Design the fixed base of a cladding robot. Datum: vertical axis J1 on the mounting face, x rearward, z up, in mm.

- Below: four M16 on a 250 square; Ø10 dowels at (125, −90) and (−125, 90).
- Top: reducer carrier, Ø190, seated at z 180, nine M12 on Ø150, the first at +x, and a Ø8 dowel on the same circle, 20° from +x toward +y. Its grease drains from under it, at radius 46, to a plug outside. A Ø60 cable tube presses into the centre. The rotating case starts at z 204.
- Stop rail on z 152: M8 at x 145, y ±45; x 219, y ±20; x 212, y ±58.
- Connector plate at x 232, 164 × 144, centre z 82: M5 at y ±76, z 18, 82 and 146.
- Battery panel at y 87, 74 × 134, centre x 191, z 82: M5 at x 160 and 222, z 26 and 138.

A cable loop lies inside, round the axis. Loads are 2,450 N m tilting, 2,200 N m about J1 and 12.5 kN sideways on the stop at z 226. IP54, 300 a year, no dies.

The base is a hollow shell with machined faces on four sides, so I cast it in sand round one core and mill it. Ductile iron takes the stop's shock and holds threads well.

A cone, 142 mm in radius at the foot and 127 mm at the neck, leaves room for the cable loop. Its wall is 10 mm. In the full ring at the neck, 2,450 N m gives only about 5 MPa, so strength doesn't set the wall.

The deck under the carrier is 18 mm thick at its nine screws. A box about 172 mm wide runs to the rear and carries the rail on its roof. Windows of 124 × 102 and 50 × 106 mm open behind the connector plate and the battery panel. Their threads are blind, which helps sealing.

The foot is 22 mm thick, with bolt seats at 27 mm. A groove in its underside takes a 4 mm O-ring, and two notches let a bar lift it off its dowels.

CAD program (CadQuery, mm):

```python
"""Base."""

import math
import cadquery as cq

STOCK, DRAFT = 4, 1.5  # machining stock and draft of the castings
LEAD_IN = 0.8
GROOVE_W, GROOVE_H = 1.35, 0.775  # face grooves of O-rings, in cords
PITCH = {3: 0.5, 4: 0.7, 5: 0.8, 6: 1, 8: 1.25, 10: 1.5, 12: 1.75, 16: 2}
CLEAR = {3: 3.4, 4: 4.5, 5: 5.5, 6: 6.6, 8: 9, 10: 11, 12: 13.5, 16: 18}
FINE = 1.5  # pitch of grease plugs and plug couplings
GREASE_WAY, MASTER_D, MASTER_L = 6, 5, 8  # a drilled grease passage; a mastering hole, one on each side of a joint for a two-pin gauge
LINK_DOWEL = (8, 20)
DRILL_POINT, REAM_SPARE = 140, 0.5
BASE_FOOT, BASE_FOOT_T, BASE_BOLTS, BOLT_SEAT = 300, 22, 250, 27
CONE_R, NECK_R, CONE_H, BASE_H, BASE_WALL, DECK_Z = 142, 127, 135, 184, 10, 160
BOX_X, BOX_W, BOX_H = 232, 172, 157
NOTCH_D, NOTCH_IN, NOTCH_H = 32, 4, 8  # pry notches under two edges of the foot
DOWEL_AT, FOOT_RING, FOOT_CORD, EARTH_Z = (125, -90), 276, 4, 60
REAR_WINDOW = (124, 102)
REAR_Z = 82
PLATE_SCREWS = (152, 128)
PANEL_X = 191
PANEL_Y = 87
PANEL_SIZE = (74, 134)
PANEL_SCREWS = (62, 112)
PANEL_WINDOW = (50, 106)
STOP_X = 186
RAIL_Z = 152
RAIL_SCREWS = ((-41, 45), (33, 20), (26, 58))
J1_DRAIN, J1_DRAIN_R, J1_MASTER, J1_DOWEL = 100, 46, 140, 20  # angles from +x; the drain starts under the reducer at that radius
CARRIER_Z, CARRIER_D, CARRIER_PCD, CARRIER_N = 180, 190, 150, 9
TUBE_D = 60
MIDDLE = [(0, 0)]


def top(z, x=0, y=0):
    return cq.Plane((x, y, z), (1, 0, 0), (0, 0, 1))


def under(z, x=0, y=0):
    return cq.Plane((x, y, z), (1, 0, 0), (0, 0, -1))


def far(y, x=0, z=0):
    return cq.Plane((x, y, z), (1, 0, 0), (0, 1, 0))


def rear(x, z=0):
    return cq.Plane((x, 0, z), (0, 1, 0), (1, 0, 0))


def polar(r, angle):
    return r * math.cos(math.radians(angle)), r * math.sin(math.radians(angle))


def radial(r, angle, z):
    return cq.Plane((*polar(r, angle), z), (0, 0, 1), (*polar(1, angle), 0))


def ring(pcd, count, start=0):
    return [polar(pcd / 2, start + 360 * k / count) for k in range(count)]


def grid(size):
    return [(a * size[0] / 2, b * size[1] / 2) for a, b in ((-1, -1), (1, -1), (1, 1), (-1, 1))]


def rounded(width, height, radius):
    return cq.Sketch().rect(width, height).vertices().fillet(radius)


def turned(profile):
    """Revolves the half section (r, z) about z; a third number rounds that corner."""
    section = cq.Sketch().face(cq.Wire.makePolygon([cq.Vector(p[0], p[1], 0) for p in profile], close=True))
    for u, v, radius in [p for p in profile if len(p) == 3]:
        section = section.reset().vertices(cq.selectors.NearestToPointSelector((u, v, 0))).fillet(radius)
    return cq.Workplane("XZ").placeSketch(section.reset()).revolve(360, (0, 0, 0), (0, 1, 0))


def placed(tool, plane, spots):
    return cq.Workplane(plane).pushPoints(spots).eachpoint(lambda loc: tool.val().moved(loc), True)


def point(r):
    """Height of a drill's point."""
    return r / math.tan(math.radians(DRILL_POINT / 2))


def drilled(plane, spots, d, depth):
    r = d / 2
    return placed(turned([(0, 0), (r, 0), (r, -depth), (0, -depth - point(r))]), plane, spots)


def reamed(plane, spots, d, depth):
    r, end = d / 2, -depth - REAM_SPARE
    side = [(0, 2), (r, 2), (r, -depth), (r - 0.1, -depth), (r - 0.1, end), (0, end - point(r))]
    return placed(turned(side), plane, spots)


def tapped(plane, spots, d, depth, pitch=0):
    pitch = pitch or PITCH[d]
    r, core, pilot = d / 2, (d - pitch) / 2, depth + 3 * pitch
    side = [(0, 2), (r, 2), (r, -depth), (core, -depth), (core, -pilot), (0, -pilot - point(core))]
    return placed(turned(side), plane, spots)


def cleared(plane, spots, screw, wall):
    return drilled(plane, spots, CLEAR[screw], wall + 1)


def seat(plane, d, depth):
    r = d / 2
    return placed(turned([(0, 0), (r + LEAD_IN, 0), (r, -LEAD_IN), (r, -depth), (0, -depth)]), plane, MIDDLE)


def dowelled(plane, spots, d, length):
    """Holes for dowels that stand half in this face."""
    return reamed(plane, spots, d, length / 2 + 1)


def spot_faces(plane, spots, d, height):
    return cq.Workplane(plane).pushPoints(spots).circle(d / 2).extrude(height)


BASE_BOLT_SPOTS = grid((BASE_BOLTS, BASE_BOLTS))
BASE_DOWEL_SPOTS = [DOWEL_AT, (-DOWEL_AT[0], -DOWEL_AT[1])]
PLATE_SPOTS = grid(PLATE_SCREWS) + [(-PLATE_SCREWS[0] / 2, 0), (PLATE_SCREWS[0] / 2, 0)]
CARRIER_SPOTS = ring(CARRIER_PCD, CARRIER_N)
RAIL_SPOTS = [(x, side * y) for x, y in RAIL_SCREWS for side in (-1, 1)]
BOX_ROOM, BOX_ROOM_Z, RAIL_SEAT_X = (BOX_W - 32, RAIL_Z - 32), RAIL_Z / 2 - 4, NECK_R + 4
BASE_EARTH = far(-BOX_ROOM[0] / 2 - 2, PANEL_X, EARTH_Z)  # opposite the battery panel
DECK_MIDDLE, J1_DOWEL_SPOT = (DECK_Z + CARRIER_Z) / 2, polar(CARRIER_PCD / 2, J1_DOWEL)
J1_DRAIN_PLUG = radial(NECK_R + 0.5, J1_DRAIN, DECK_MIDDLE)


def base_body():
    """The base as it leaves the sand, with its stock; the parting lies under the foot."""
    foot = (
        cq.Workplane(top(-STOCK))
        .placeSketch(rounded(BASE_FOOT + 1, BASE_FOOT + 1, 25))
        .extrude(BASE_FOOT_T + STOCK, taper=DRAFT)
        .faces(">Z").edges().fillet(4)
    )
    cone = turned([(0, 0), (CONE_R + 6, 0), (CONE_R + 6, BASE_FOOT_T - 1), (CONE_R, BASE_FOOT_T + 3, 8), (NECK_R + 1.5, CONE_H, 200), (NECK_R, BASE_H + STOCK), (0, BASE_H + STOCK)])
    boss = turned([(0, 0), (22, 0), (20, BOLT_SEAT + 3, 2), (0, BOLT_SEAT + 3)])
    box = (
        cq.Workplane(top(-STOCK, (BOX_X + 6 + 60) / 2))
        .placeSketch(rounded(BOX_X + 6 - 60, BOX_W + 2, 5))
        .extrude(BOX_H + STOCK, taper=1)
        .faces(">Z").edges().fillet(4)
    )
    # pad of the battery panel
    pad = (
        cq.Workplane(top(-STOCK, PANEL_X + 1, PANEL_Y - 9))
        .placeSketch(rounded(PANEL_SIZE[0] + 5, 30, 4))
        .extrude(BOX_H, taper=1)
    )
    body = foot.union(cone)
    for x, y in BASE_BOLT_SPOTS:
        body = body.union(boss.translate((x, y, 0)))
    return body.union(box).union(pad)


def base_room():
    """The base's core: cone, box, windows and the bore of the cable tube."""
    bore = TUBE_D / 2 - STOCK
    cone = turned([(0, -2 * STOCK), (CONE_R - BASE_WALL, -2 * STOCK), (CONE_R - BASE_WALL - 0.2, BASE_FOOT_T), (NECK_R + 1.5 - BASE_WALL, CONE_H), (NECK_R - BASE_WALL, DECK_Z, 14), (bore, DECK_Z), (bore, BASE_H + 2 * STOCK), (0, BASE_H + 2 * STOCK)])
    box = cq.Workplane(rear(90, BOX_ROOM_Z)).rect(*BOX_ROOM).extrude(BOX_X - 104).edges("|X").fillet(10)
    rear_window = cq.Workplane(rear(BOX_X - 20, REAR_Z)).rect(*REAR_WINDOW).extrude(20 + 2 * STOCK).edges("|X").fillet(10)
    panel_window = cq.Workplane(far(PANEL_Y - 22, PANEL_X, REAR_Z)).rect(*PANEL_WINDOW).extrude(22 + 2 * STOCK).edges("|Y").fillet(6)
    return cone.union(box).union(rear_window).union(panel_window)


base = base_body().cut(base_room())

# machined faces
base = (
    base.intersect(cq.Workplane("XY").box(2 * BOX_X, 2 * BOX_X, BASE_H, centered=(True, True, False)))
    .cut(cq.Workplane("XY").box(BOX_X, 2 * BOX_W, 2 * STOCK, centered=(False, True, False)).translate((RAIL_SEAT_X, 0, RAIL_Z)))
    .cut(cq.Workplane("XY").box(PANEL_SIZE[0] + 6, 2 * STOCK, 3 * BOX_H, centered=(True, False, True)).translate((PANEL_X + 1, PANEL_Y, 0)))
)

# foot: O-ring groove, bolts, dowels and pry notches
groove_r = FOOT_RING / 2 + FOOT_CORD / 2
groove_w = GROOVE_W * FOOT_CORD
base = (
    base.cut(cq.Workplane("XY").circle(groove_r + groove_w / 2).circle(groove_r - groove_w / 2).extrude(GROOVE_H * FOOT_CORD))
    .cut(spot_faces(top(BOLT_SEAT), BASE_BOLT_SPOTS, 34, 30))
    .cut(cleared(under(0), BASE_BOLT_SPOTS, 16, BOLT_SEAT))
    .cut(reamed(under(0), [(x, -y) for x, y in BASE_DOWEL_SPOTS], 10, 15))
    .cut(spot_faces(top(0), ring(BASE_FOOT + NOTCH_D - 2 * NOTCH_IN, 2, 90), NOTCH_D, NOTCH_H))
)

# deck: seats of the carrier and the cable tube, screws and dowel
base = (
    base.cut(spot_faces(under(DECK_Z + 2), CARRIER_SPOTS, 20, 4))
    .cut(seat(top(BASE_H), CARRIER_D, BASE_H - CARRIER_Z))
    .cut(seat(top(CARRIER_Z), TUBE_D, CARRIER_Z - DECK_Z + 1))
    .cut(cleared(top(CARRIER_Z), CARRIER_SPOTS, 12, CARRIER_Z - DECK_Z))
    .cut(dowelled(top(CARRIER_Z), [J1_DOWEL_SPOT], *LINK_DOWEL))
)

# box: rails, rear plate, battery panel and earth point
base = (
    base.cut(tapped(top(RAIL_Z, STOP_X), RAIL_SPOTS, 8, 10.5))
    .cut(tapped(rear(BOX_X, REAR_Z), PLATE_SPOTS, 5, 9))
    .cut(tapped(far(PANEL_Y, PANEL_X, REAR_Z), grid(PANEL_SCREWS), 5, 9))
    .cut(spot_faces(BASE_EARTH, MIDDLE, 14, 3))
    .cut(tapped(BASE_EARTH, MIDDLE, 4, 6.5))
)

# neck: grease drain with its plug, and the mastering hole
base = (
    base.cut(drilled(top(CARRIER_Z), [polar(J1_DRAIN_R, J1_DRAIN)], GREASE_WAY, CARRIER_Z - DECK_MIDDLE + GREASE_WAY / 3))
    .cut(tapped(J1_DRAIN_PLUG, MIDDLE, 12, 16, FINE))
    .cut(drilled(J1_DRAIN_PLUG, MIDDLE, GREASE_WAY, NECK_R - J1_DRAIN_R + 1))
    .cut(reamed(radial(NECK_R + 0.5, J1_MASTER, DECK_MIDDLE), MIDDLE, MASTER_D, MASTER_L))
)

result = base
```
